This part links a small air piston to the two jaws of a gripper. Stroke is 2.1 mm downward.

Heights are from the upper face of the washer that lies on the piston, jaws open. Below it are the washer, 1 mm thick, and the piston's M2.5 thread, 5.3 mm deep. A guide with a 4.04 mm bore spans z=1 to 9.8, and a lip seal for a 4 mm rod sits at z=10.2 to 12.3. A stop floor lies at z=13.9; a soft buffer, 7.5 mm across and 1 mm thick, must meet it at full stroke.

At z=23.2 a 2 x 8 mm cross pin carries two jaw arms, together 3 mm thick and 4.8 high, which enter from both sides and, with the jaws open, rise toward the pin at 15 degrees. The room there is 10.5 mm across, with a ceiling at z=26.8; below z=17, where the head sinks in on its stroke, it is 8.6 mm across.

Air pulls up to 53 N; a knocked jaw brings 71 N lengthwise, 18 N across. 3,000 yearly, corrosion-resistant.

The seal wants a fine, round surface and the jaws want a fork, so this is a turned piece with a slim shank and an 8 mm head. 303 stainless turns well and resists corrosion.

The shank is ground to 3.98 mm, which leaves 0.06 mm of play in the guide. At its foot a shoulder clamps the washer, and an M2.5 thread 5.5 mm long reaches 4.5 mm into the piston. The sideways load puts 18 x 13.4 / 6.2 = 39 MPa in the shank.

The head's underside lies at z=17, which is the floor plus buffer plus stroke. A 0.4 mm radius eases the step to the shank.

The fork is 3.4 mm wide for the 3 mm arms and flares at both mouths, so that a jaw finds its way in. The cross pin slips through one cheek at 2.02 mm and presses into the other at 1.98 mm; pressing therefore does not squeeze the fork.

The part in build123d (millimetres):

```python
"""Rod."""

from math import radians, tan
from build123d import *

ROD_THREAD = 2.5
PIN_SEAT, PIN_SLIP = 1.98, 2.02
EDGE = 0.2  # broken edges
LEAD_IN = 0.3  # where pieces enter one another
RAMP = 30  # degrees, of the lead-ins for seals and jaws
ROOF_Z = 24.5
PIVOT_X, PIVOT_Z = 7, 44
PIN_MOUTH = 2.5
OPEN_ANGLE = 15
ROD_D, ROD_PLAY, ROD_THREAD_L = 4, 0.02, 5.5  # f7
HEAD_D, HEAD_ABOVE, HEAD_BELOW = 8, 2.5, 6.2  # about the drive pin
FORK_W, FORK_BELOW, NECK_R = 3.4, 4.2, 0.4
FORK_FLARE_X = 2.8  # from here both mouths of the fork flare for the arms
BUSH_FLANGE_T = 0.8
BUMPER_T = 1
DRIVE_PIN_Z = PIVOT_Z + PIVOT_X * tan(radians(OPEN_ANGLE))
SHOULDER_Z = ROOF_Z - BUSH_FLANGE_T - BUMPER_T
ROD_REACH = DRIVE_PIN_Z - SHOULDER_Z
RAMP_SLOPE = tan(radians(RAMP))
FROM_ABOVE = (Align.CENTER, Align.CENTER, Align.MAX)


def countersunk(d):
    """A 90 degree mouth, at the current locations."""
    Cone(0, d / 2, d / 2, align=FROM_ABOVE, mode=Mode.SUBTRACT)


def half_section(*corners):
    """The half section of a round piece, from (diameter, z) corners."""
    with BuildSketch(Plane.XZ, mode=Mode.PRIVATE) as section:
        Polygon(*[(d / 2, z) for d, z in corners], align=None)
    return section.sketch


def rod_corners(stock=0.0):
    """(diameter, z) along the rod from its threaded end; stock is left a side on the shank for grinding."""
    shank, neck_z, top = ROD_D - ROD_PLAY + 2 * stock, ROD_REACH - HEAD_BELOW, ROD_REACH + HEAD_ABOVE
    ramp = (shank - ROD_D + 2 * EDGE) / 2 / RAMP_SLOPE
    return [(ROD_THREAD - 2 * LEAD_IN, -ROD_THREAD_L), (ROD_THREAD, LEAD_IN - ROD_THREAD_L), (ROD_THREAD, 0),
            (ROD_D - 2 * EDGE, 0), (shank, ramp), (shank, neck_z),
            (HEAD_D - 2 * LEAD_IN, neck_z), (HEAD_D, neck_z + LEAD_IN), (HEAD_D, top - LEAD_IN), (HEAD_D - 2 * LEAD_IN, top)]


def fork_cheek(reach):
    """(x, y) along one cheek of the fork, with both flares run on to that reach."""
    mouth = FORK_W / 2 + (reach - FORK_FLARE_X) * RAMP_SLOPE
    return [(-reach, mouth), (-FORK_FLARE_X, FORK_W / 2), (FORK_FLARE_X, FORK_W / 2), (reach, mouth)]


top = ROD_REACH + HEAD_ABOVE
with BuildPart() as rod:
    revolve(half_section((0, -ROD_THREAD_L), *rod_corners(), (0, top)), Axis.Z)
    fillet(rod.edges().filter_by(GeomType.CIRCLE).filter_by_position(Axis.Z, 1, ROD_REACH).sort_by(SortBy.RADIUS)[0], NECK_R)
    # Fork for the jaws' arms
    with BuildSketch(Plane.XY.offset(top)):
        Polygon(*[(-side * x, side * y) for side in (1, -1) for x, y in fork_cheek(HEAD_D / 2)], align=None)
    extrude(amount=-HEAD_ABOVE - FORK_BELOW, mode=Mode.SUBTRACT)
    # Hole for the drive pin: a slip fit in the back cheek, a press fit in the front one
    with Locations(Plane((0, HEAD_D / 2, ROD_REACH), z_dir=(0, 1, 0))):
        Hole(PIN_SEAT / 2, HEAD_D)
        Hole(PIN_SLIP / 2, HEAD_D / 2)
        countersunk(PIN_MOUTH)

result = rod.part
```
